- Holds an 18 V battery pack down in a robotic mower, also when the packed mower is dropped.
- Pack: 310 g, 72 mm along the mower, 98 mm across, 24 mm high, lying on the tub's floor.
- Two bosses for 4.2 mm thread-forming screws stand at ±57 mm across from the pack's centre. Their tops are 2 mm above the pack.
- A foam pad 20 x 80 x 3 mm goes between, and should be squeezed to 2 mm.
- The pack's leads come out of its top from 20 mm behind the centre; keep clear of them.
- Cables hang 20 mm above the boss tops.
- Shock: 50 g, so 152 N upward over the pad's length.
- Dry, inside a sealed box. A workshop must be able to take it off.

The pack pushes up with 152 N over 80 mm, and the screws hold at 114 mm. The bending moment in the middle is 76 x (57 - 20) = 2,800 N mm. A flat strip 24 mm wide and 3 mm thick would see 78 MPa and bow visibly.

Two ribs, 2.2 mm thick and 6 mm high, bring that to about 35 MPa and make the strap some nine times as stiff. PA6-GF30 carries this with a good margin. The ribs stand on top, so the underside stays flat for the foam pad, and the mould is a plain two-plate one.

At 24 mm wide the strap covers the 20 mm pad and ends 8 mm short of the leads. The ribs run 16 mm apart, which leaves room for the screw heads between them. With the ribs it rises 9 mm, well under the cables. Two screws free it.

The model, in CadQuery:

```python
"""Battery strap."""

import cadquery as cq

WALL = 3
ROOT = WALL / 4
CLEAR = 4.6
SIDES = (-1, 1)
STRAP_Y = 57

strap = (
    cq.Workplane("XY")
    .slot2D(2 * STRAP_Y + 24, 24, 90)
    .pushPoints([(0, -STRAP_Y), (0, STRAP_Y)])
    .circle(CLEAR / 2)
    .extrude(WALL)
)

# Drafted ribs, sunk 0.5 into the strap
ribs = (
    cq.Workplane("XY", origin=(0, 0, WALL - 0.5))
    .pushPoints([(s * 8, 0) for s in SIDES])
    .rect(2.2, 2 * STRAP_Y)
    .extrude(6.5, taper=0.6)
)

# Root fillets where the ribs meet the top of the strap
result = (
    strap.union(ribs)
    .edges()
    .filter(
        lambda e: e.geomType() == "LINE"
        and abs(e.Center().z - WALL) < 0.01
        and abs(e.Center().x) < 10
    )
    .fillet(ROOT)
)
```
